A motor's spring brake grips a disc, and this hub ties the disc to the shaft. Measure from the shaft's shoulder outward.

The shaft's end is 20 mm in diameter and 17.5 mm long, with a 6 × 6 × 14 round-ended key centred at 9; the key's top stands 12.5 mm from the axis. An M8 screw with a 24 mm washer closes the end. The disc is 4.8 mm thick and lies from 3 to 7.8 when new. It has an internal involute spline of module 1.5 with 24 teeth, a pressure angle of 20° and a bore of 34.5 mm, and must slide freely as the linings wear, by 1 mm toward the shoulder. The brake's other plates, with bores of 44 mm, are slipped over the hub.

Braking torque is 30 Nm in either direction, at up to 1,700 rpm, warm and dry. Yearly need: 3,000.

The disc has to float, so the outside is splined along its whole length: 24 teeth, 39 mm over the tips, which leaves 2.5 mm all round inside the 44 mm bores. On the disc's 4.8 mm the teeth carry 30 Nm at only about 6 MPa, so it slides easily.

The key is loaded harder. It stands 2.5 mm in the hub over 8 mm of straight flank: 30 Nm at 11.25 mm radius is 2.7 kN, or 133 MPa. C45 bears that without hardening. The keyway reaches 12.8 mm from the axis, 0.3 mm above the key, and leaves about 3 mm of steel under the tooth gaps.

At 18 mm the hub is half a millimetre longer than the shaft's end. The washer therefore clamps the hub against the shoulder and doesn't meet the shaft first.

It is turned and reamed from bar, the keyway broached and the teeth hobbed.

CAD program (build123d, mm):

```python
"""Brake hub. The shaft's shoulder is at z = -207, and outward is -z."""

from math import acos, atan, cos, degrees, hypot, pi, radians, sin, tan
from build123d import *

BACKLASH = 0.08
BRAKE_SPLINE = (1.5, 24)
BRAKE_HUB = (-225, -207)
BRAKE_HUB_BORE = 20
KEY_W = 6
KEY_TOP = 12.8
CUT = Mode.SUBTRACT
ORIGIN = ((0, 0),)


def polar(r, angle):
    return r * cos(radians(angle)), r * sin(radians(angle))


def outline(points):
    """A polygon; a third number rounds that corner."""
    if sum(a[0] * b[1] - a[1] * b[0] for a, b in zip(points, [*points[1:], points[0]])) < 0:
        points = points[::-1]
    face = Face(Wire.make_polygon([p[:2] for p in points]))
    for x, y, radius in (p for p in points if len(p) == 3):
        face = face.fillet_2d(radius, [min(face.vertices(), key=lambda v: hypot(v.X - x, v.Y - y))])
    return Sketch([face])


def oblong(x0, x1, y0, y1, radius=0):
    return outline([(x, y, radius) if radius else (x, y) for x, y in ((x0, y0), (x1, y0), (x1, y1), (x0, y1))])


def toothed(flank, root, teeth, turn=0):
    """A toothed section; the flank is (radius, half the tooth's angle) from foot to tip."""
    (start, foot), (tip, _), edges, step = flank[0], flank[-1], [], 360 / teeth
    for middle in (turn + step * k for k in range(teeth)):
        rise, fall = ([Vector(polar(r, middle + side * a)) for r, a in flank] for side in (-1, 1))
        edges += [Edge.make_spline(rise), Edge.make_three_point_arc(rise[-1], polar(tip, middle), fall[-1]), Edge.make_spline(fall[::-1]),
                  Edge.make_three_point_arc(*(polar(root, middle + a) for a in (foot, step / 2, step - foot)))]
        if root < start:
            edges += [Edge.make_line(polar(root, middle - foot), rise[0]), Edge.make_line(fall[0], polar(root, middle + foot))]
    return Face(Wire(edges))


def involute(module, teeth, shift=0, helix=0, turn=0, backlash=BACKLASH):
    """The section of a 20 degree gear, with a tooth at the angle turn."""
    pressure = atan(tan(radians(20)) / cos(radians(helix)))
    pitch = module * teeth / 2 / cos(radians(helix))
    base, tip, root = pitch * cos(pressure), pitch + module * (1 + shift), pitch - module * (1.25 - shift)
    half = (pi / 2 + 2 * shift * tan(radians(20))) / teeth - backlash / 2 / pitch + tan(pressure) - pressure
    start = max(base, root)
    radii = [start + (tip - start) * (k / 5) ** 1.5 for k in range(6)]
    return toothed([(r, degrees(half - tan(acos(base / r)) + acos(base / r))) for r in radii], root, teeth, turn)


def pad(sketch, start, end, mode=Mode.ADD, plane=Plane.XY):
    extrude(plane.offset(start) * sketch, end - start, dir=plane.z_dir, mode=mode)


def boss(d, start, end, places=ORIGIN, plane=Plane.XY, mode=Mode.ADD):
    with BuildSketch() as sketch:
        with Locations(*places):
            Circle(d / 2)
    pad(sketch.sketch, start, end, mode, plane)


def hole(d, start, end, places=ORIGIN, plane=Plane.XY):
    boss(d, start, end, places, plane, CUT)


with BuildPart() as part:
    pad(involute(*BRAKE_SPLINE), *BRAKE_HUB)
    hole(BRAKE_HUB_BORE, *BRAKE_HUB)
    pad(oblong(0, KEY_TOP, -KEY_W / 2, KEY_W / 2), *BRAKE_HUB, CUT)

result = part.part
```
